A round battery housing, 110 mm in diameter with an anodised surface, lies in two lower supports on a robot's floor. This part is the upper half of each clamp.

Datum: the housing's axis.
- The support's top faces lie 0.5 mm below the axis. It is 158 mm wide and 15 mm thick.
- It has an M5 thread, 18 mm deep, 71 mm to either side of the axis, opening upward.
- The housing weighs about 4 kg in air. It must not slip or turn when plugs are pulled, nor fall out when the robot is turned over.
- The clamp must grip even if housing and supports vary by a few tenths.
- It must not scratch the anodising or corrode against it in lake water.
- It is taken off from above for service.
- Four a year.

An arch drawn down by two screws grips the housing all round its upper half. Acetal is softer than anodising, takes up little water and cannot form a galvanic pair. It is milled from 15 mm plate, the support's thickness, with the whole outline in one setting.

The bore is 110 mm and the arch 10 mm thick. Its feet end 0.5 mm above the axis, so 1 mm stays open to the support. The screws therefore pull on the housing and not on a closed joint, which takes up the tolerances.

The ears reach 79 mm to either side and are 18 mm high. An M5 x 35 screw passes 18 mm of ear and the 1 mm gap, and enters the thread by 16 of its 18 mm. The holes are 5.5 mm. Radii of 3.5 mm where the ears meet the arch avoid a notch at the most bent place.

Turned over, each yoke carries only some 20 N.

The part in build123d (millimetres):

```python
"""Battery yoke."""

import math
from build123d import *

CLEAR = {3: 3.4, 4: 4.5, 5: 5.5, 6: 6.6, 10: 10.2, 12: 12.5, 20: 20.5}
DRILL_POINT = 118
POD_D = 110
SADDLE_T = 15
SADDLE_EAR = 24
SADDLE_SCREW = 16
SADDLE_GAP = 1
YOKE_WALL = 10
YOKE_EAR = 18
YOKE_FILLET = 3.5
Y = Vector(0, 1, 0)
Z = Vector(0, 0, 1)
DOWN = (Align.CENTER, Align.CENTER, Align.MAX)


def at(origin, z=Z, x=None):
    """A place with its z and x axes."""
    return Plane(origin=Vector(origin), x_dir=x, z_dir=z).location


def drill(places, d, depth, point=False):
    """Holes down the -z of each place, flat or with the drill's point."""
    with Locations(*places):
        Cylinder(d / 2, depth, align=DOWN, mode=Mode.SUBTRACT)
        if point:
            with Locations((0, 0, -depth)):
                Cone(0, d / 2, d / 2 / math.tan(math.radians(DRILL_POINT / 2)), align=DOWN, mode=Mode.SUBTRACT)


def yoke_plan(d):
    low, ear = SADDLE_GAP / 2, SADDLE_GAP / 2 + YOKE_EAR
    with BuildSketch() as plan:
        Circle(d / 2 + YOKE_WALL)
        Rectangle(d + 2 * SADDLE_EAR, 2 * ear)
        fillet([v for v in plan.vertices() if abs(v.Y - ear) < 0.01], YOKE_FILLET)
        Circle(d / 2, mode=Mode.SUBTRACT)
        with Locations((0, low)):
            Rectangle(2 * d, d, align=(Align.CENTER, Align.MAX), mode=Mode.SUBTRACT)
    return plan.sketch


def yoke_holes(d):
    return [at((s * (d / 2 + SADDLE_SCREW), SADDLE_GAP / 2 + YOKE_EAR, SADDLE_T / 2), Y) for s in (-1, 1)]


d = POD_D

with BuildPart() as arch:
    extrude(yoke_plan(d), amount=SADDLE_T)
    drill(yoke_holes(d), CLEAR[5], YOKE_EAR)

result = arch.part
```
